Middle gear in the reduction that moves a toy dog's legs. It turns freely on a fixed 2 mm steel pin and passes torque from a small pinion to a larger wheel. Heights are from the end of the lower post on that pin.

- Driving pinion: acetal, module 0.6, 10 teeth, profile shift +0.3, 11.4 mm away, from height 4.0 to 8.7.
- Driven wheel: acetal, module 0.7, 26 teeth, profile shift -0.3, 12.6 mm away, from 0.5 to 5.2.
- Upper post: its end is at 8.9.
- When a child forces a leg, the driven wheel's teeth push back with 38 N.
- Greased for life, indoors.
- Two per dog, 200,000 a year.

The centre distances leave 28 teeth toward the driving pinion and 10 toward the driven wheel. The ten-tooth end is the problem. With 4.7 mm of common face and a form factor of 0.2, 38 N gives 38 / (4.7 x 0.7 x 0.2) = 58 MPa. Plain nylon in room air is near its limit there, so I take nylon with 30 % glass, greased because glass is hard on the acetal mates.

A +0.3 shift thickens the small teeth at the root, and the roots are rounded. The pinion runs from 0.2 to 5.6 mm, past both faces of its mate, and ends straight in the 28-tooth wheel, which supports its teeth on that side. The wheel is 3.1 mm thick and clears the driven wheel by 0.4 mm.

The bore is 2.1 mm, chamfered at its lower mouth to find the pin. Both sets of teeth draw along the axis, without slides.

The part in CadQuery (millimetres):

```python
"""Second gear. The lower post ends at Z = 3, so heights here are 3 mm more than those from the post."""

import math
import cadquery as cq

LEAD = 0.3
STAGES = ((0.8, 12, 28, -25), (0.7, 10, 26, 87), (0.6, 10, 28, 34))
SHIFT = 0.3
BACKLASH = 0.14
GEAR_BORE = 2.1
SECOND_GEAR = (3.2, 8.6, 11.7)


def polar(radius, degrees):
    return (radius * math.cos(math.radians(degrees)), radius * math.sin(math.radians(degrees)))


def toothed(module, count, shift, z0, z1):
    """An involute spur gear, 20 degrees, with a tooth on X. Its roots are rounded, the wheels' fully."""
    pitch, pressure = module * count / 2, math.radians(20)
    base = pitch * math.cos(pressure)
    root = pitch + module * (shift - 1.25)
    tip = pitch + module * (shift + (1 if shift < 0 else 0.95))
    middle = (base + tip) / 2
    involute = lambda a: math.tan(a) - a
    thick = module * (math.pi / 2 + 2 * shift * math.tan(pressure) - BACKLASH * (0.5 if shift else 1))
    half = lambda r: math.degrees(thick / (2 * pitch) + involute(pressure) - involute(math.acos(min(base / r, 1))))
    foot = base if shift < 0 else root + module * (0.4 if shift else 0.25)

    outline = cq.Workplane("XY", origin=(0, 0, z0)).moveTo(*polar(foot, -half(base)))
    for k in range(count):
        a, b = 360 * k / count, 360 * (k + 1) / count
        if foot < base:
            outline = outline.lineTo(*polar(base, a - half(base)))
        outline = (
            outline
            .threePointArc(polar(middle, a - half(middle)), polar(tip, a - half(tip)))
            .lineTo(*polar(tip, a + half(tip)))
            .threePointArc(polar(middle, a + half(middle)), polar(base, a + half(base)))
        )
        if foot < base:
            outline = outline.lineTo(*polar(foot, a + half(base)))
        outline = outline.threePointArc(polar(root, (a + b) / 2), polar(foot, b - half(base)))
    return outline.close().extrude(z1 - z0)


low, step, high = SECOND_GEAR
gear = (
    toothed(*STAGES[1][:2], SHIFT, low, step)
    .union(toothed(STAGES[2][0], STAGES[2][2], -SHIFT, step, high))
    .faces("<Z").workplane(origin=(0, 0, low))
    .hole(GEAR_BORE)
)

# The chamfer at the mouth of the bore.
result = gear.edges(cq.selectors.NearestToPointSelector((0, 0, low))).chamfer(LEAD)
```
